- A robot's waist is stopped at the end of its swing by an upright bar, held in a steel block below the pedestal's top plate. This part, used in pairs, hangs the block from the plate.
- Datum: the plate's underside. The block is a 90 mm cube with its top 68 below and its base 158 below.
- The bar passes up through a slot in the plate. From the block's centre the slot reaches 40 toward the waist's axis, 30 away from it, and 85 to either side along the swing.
- The bar is struck 78 above the datum, along the swing, from either side: 15 kN in normal use, and 51 kN once in a runaway, when the bar bends. The block must then stay put.
- Plate and block are weldable mild steel. Indoors, painted.
- 120 a year.

The blow runs along the swing, so I set one flat plate on the block's inner side and one on its outer side, both lying in the plane of the force. They also miss the slot there.

Each is laser-cut from 15 mm S235 and welded to block and top plate. It is 158 high, to reach from the datum to the block's base. At the bottom it is 104 wide, 7 beyond the block on each side as a ledge for the weld. It widens to 200 at the top.

The weakest section is just above the block, where each plate is 159 wide. The runaway gives 51 kN x 146 mm = 7.4 kN m there. Two plates have a section modulus of 2 x 15 x 159² / 6 = 126,000 mm³, so the stress is 59 MPa. The bar bends long before the cheeks do. There are no holes and no bends, so the cut blank is the finished part.

CAD program (CadQuery, mm):

```python
"""Stop cheek. y runs up from the block's base at 0 to the datum, the top plate's underside, at 158.
STOP_LOW is the height of the block's base from the plate's upper face, and TOP_T the plate's thickness."""

import cadquery as cq

TOP_T = 42
STOP_BLOCK = 90
STOP_LOW = -200
STOP_CHEEK_T = 15

low, high = STOP_BLOCK / 2, -STOP_LOW - TOP_T
plate = (
    cq.Workplane("XY")
    .polyline([(-low - 7, 0), (low + 7, 0), (100, high), (-100, high)])
    .close()
    .extrude(STOP_CHEEK_T)
)

result = plate
```
